Two depth cameras look out of a robot's nose through recesses in a painted shell. Each recess needs a dark, flush front that hides the camera body but leaves its optics untouched.

Datum: the recess's centre, in the shell's outer face.

- Recess: round-ended, 62.8 mm long and 1 mm deep. Its walls lean, and leave 21.4 mm clear across.
- Behind it, the shell has a round-ended opening of 58.4 × 15 mm; the ledge round it is free for fixing.
- The camera's flat face lies level with that ledge. Three lenses stand 1 mm proud of it, at x = −21, −2 and 21, with diameters of 8, 6 and 8 mm.
- Nothing may lie in front of a lens.
- Wiped with disinfectant; 1,200 a year.

A clear pane over the lenses would reflect light back into them, so this is an opaque mask with three holes. Black acrylic sheet gives a glossy face without paint and cuts cleanly on a laser. The cut edges hold stress, though, and would craze under a disinfectant with alcohol, so the masks must be annealed at about 80 °C and cooled slowly before they are bonded.

The recess sets the thickness: 1 mm brings the sheet flush with both shell and lenses. The outline is 62 × 21 mm with round ends, which leaves about 0.2 mm a side at the leaning walls. The holes are 8.5, 6.5 and 8.5 mm, a quarter of a millimetre of play round each lens, so that the camera and not the mask decides where the lenses sit.

It is bonded to the ledge and to the camera's face, which closes the gap round the optics without screws.

The model, in OpenSCAD:

```openscad
// Camera window. Bonded to the shell's ledge and to the camera's face, round its lenses.
//
// The origin lies in the window's back face, 1 mm behind the datum; Z points outward.

$fn = 96;

SEAM = 0.5;
EYE_L = 62;
EYE_W = 21;
WINDOW_T = 1;
LENSES = [[-21, 8], [-2, 6], [21, 8]];  // of a depth camera: x, diameter

eps = 0.01;

module slot_overall(length, width) {
    hull()
        for (side = [-1, 1])
            translate([side * (length - width) / 2, 0])
                circle(d = width);
}

module bore(at, d, depth) {
    translate([at[0], at[1], at[2] - eps])
        cylinder(d = d, h = depth + 2 * eps);
}

difference() {
    linear_extrude(WINDOW_T)
        slot_overall(EYE_L, EYE_W);
    for (lens = LENSES)
        bore([lens[0], 0, 0], lens[1] + SEAM, WINDOW_T);
}
```
